The top of a welded box girder is made of plates laid end to end. Cables that run inside the girder come out through the middle one, which is this part.

Datum: the girder's centre, x along it, y across with minus toward the front; mm.

- Neighbours: top plates of 440 x 15 section, which meet it at x = -1,048 and 1,048.
- Webs below: 10 thick, outer faces 420 apart.
- Cross walls inside, 8 thick, at x = -450 and 450.
- Seven cables and hoses, up to 17 thick, rise side by side at x = -270, in a row 106 wide centred on y = -55. They then bend toward plus x with a radius of 90, starting just under the plate.
- A rubber edge guard, 2 thick, lines the opening.
- Load: 150 kN of compression along x.
- Twelve a year.

The plate continues its neighbours: 2,096 x 440 x 15 mm in S355. It stands 10 mm past each web, which gives the fillet welds a ledge to lie on.

The cables need an opening 106 mm wide plus the guard. I make it 150 mm across the girder and 120 mm along it, centred at x = -230, y = -55. The cables rise near one end of it and bend toward the other. It stays 156 mm clear of the nearest cross wall.

The opening leaves 290 mm of the plate's width. There, 150 kN gives 150,000 / (290 x 15) = 34 MPa, so no doubler is needed. Corners of 15 mm radius avoid a sharp notch.

Outline and opening are laser-cut in one go.

CAD program (OpenSCAD, mm):

```openscad
// Feed chord.

$fn = 96;

GIRDER_L = 10480;
CHORD_W = 440;
CHORD_T = 15;
CHORDS = 5;
TROUGH_L = 2000;
TROUGH_SLOT = [120, 150];
TROUGH_SLOT_R = 15;
FEED_TROUGH = 2;
Y_TROUGH_FROM = -5230;
Y_CHAIN_OFF = -55;
CHORD_L = GIRDER_L / CHORDS;
Y_FEED_X = Y_TROUGH_FROM + (FEED_TROUGH + 0.5) * TROUGH_L;
eps = 0.01;

module rounded_rectangle(size, r) {
    offset(r = r)
        square([size[0] - 2 * r, size[1] - 2 * r], center = true);
}

module girder_chord() {
    linear_extrude(height = CHORD_T)
        square([CHORD_L, CHORD_W], center = true);
}

difference() {
    girder_chord();
    translate([Y_FEED_X, Y_CHAIN_OFF, -eps])
        linear_extrude(height = CHORD_T + 2 * eps)
            rounded_rectangle(TROUGH_SLOT, TROUGH_SLOT_R);
}
```
